- Closes the bottom and tail end of a rover's watertight, welded rear tub, and carries the battery.
- Datum: middle of the wheel axle; y aft, z up.
- Side plates, 12 mm thick, have their inside faces at x = ±232. They are cut to follow this part's profile and may be slotted.
- A bulkhead stands on the floor at z = −99, its front face at y = −340.
- The lid's gasket lies at z = 193. Relay guides bear on the tail face at y = 142.
- Four M6 rods, screwed into the floor with sealant on their threads, hold the battery tray at x = ±50, y = −284 and 36.
- Load: a 27 kg battery, 200 mm wide and 300 long, at up to 5 g. Rocks may strike from below.
- Keep everything above z = −125 for ground clearance.
- Mud and standing drips; three a year.

Floor and end wall are one piece of 6 mm 5052-H32, laser-cut and folded once. That leaves no weld along the lower rear corner, which rocks hit when the rover backs up. The inner radius is 24 mm, four times the sheet, so the fold stays well clear of cracking.

The battery at 5 g presses with 1.3 kN. Spread over 200 mm of the 464 mm span and carried by a strip 300 mm long, it gives about 67 MPa, well below the sheet's yield away from the welds.

Two tabs on each side, 40 mm long and 12 mm deep, reach through notches in the side plates and set the tub up square for welding. The four M6 holes are tapped through the floor after welding, so they sit true to the finished tub. The underside lies at z = −105.

The part in FreeCAD (millimetres):

```python
"""Tail pan."""

import math

import FreeCAD as App
import Part
from FreeCAD import Vector


def grid(us, vs):
    return [(u, v) for u in us for v in vs]


def pm(size, middle=0):
    return (middle - size, middle + size)


TUB_X, TUB_IN, TUB_OUT, TUB_FLOOR, TUB_TOP = 244, -340, 142, -105, 195
SIDE_T = 12
PAN_T = 6
PAN_R = 24
TUB_INSIDE = TUB_X - SIDE_T
LIMITER = (5.3, 8, 2)
FLOOR_Z = TUB_FLOOR + PAN_T
RIM_Z = TUB_TOP - LIMITER[2]
PAN_TABS = (-250, 60)
TAB_L = 40
FLOOR_HOLES = grid(pm(50), (-284, 36))


def holes(places, d, depth):
    return [Part.makeCylinder(d / 2, depth, Vector(x, y, FLOOR_Z - depth)) for x, y in places]


def block(xs, ys, zs):
    return Part.makeBox(xs[1] - xs[0], ys[1] - ys[0], zs[1] - zs[0], Vector(xs[0], ys[0], zs[0]))


def point(y, z):
    return Vector(-TUB_INSIDE, y, z)


wall = TUB_OUT - PAN_T

# Both bends share one centre
bend_y = wall - PAN_R
bend_z = FLOOR_Z + PAN_R
outer = (PAN_R + PAN_T) * math.sqrt(0.5)
inner = PAN_R * math.sqrt(0.5)

profile = Part.Wire([
    Part.LineSegment(point(TUB_IN, TUB_FLOOR), point(bend_y, TUB_FLOOR)).toShape(),
    Part.Arc(point(bend_y, TUB_FLOOR), point(bend_y + outer, bend_z - outer), point(TUB_OUT, bend_z)).toShape(),
    Part.LineSegment(point(TUB_OUT, bend_z), point(TUB_OUT, RIM_Z)).toShape(),
    Part.LineSegment(point(TUB_OUT, RIM_Z), point(wall, RIM_Z)).toShape(),
    Part.LineSegment(point(wall, RIM_Z), point(wall, bend_z)).toShape(),
    Part.Arc(point(wall, bend_z), point(bend_y + inner, bend_z - inner), point(bend_y, FLOOR_Z)).toShape(),
    Part.LineSegment(point(bend_y, FLOOR_Z), point(TUB_IN, FLOOR_Z)).toShape(),
    Part.LineSegment(point(TUB_IN, FLOOR_Z), point(TUB_IN, TUB_FLOOR)).toShape(),
])

pan = Part.Face(profile).extrude(Vector(2 * TUB_INSIDE, 0, 0))
pan = pan.cut(holes(FLOOR_HOLES, 6, PAN_T))
pan = pan.multiFuse([block(pm(TUB_X), pm(TAB_L / 2, y), (TUB_FLOOR, FLOOR_Z)) for y in PAN_TABS])

result = pan.removeSplitter()
Part.show(result)
```
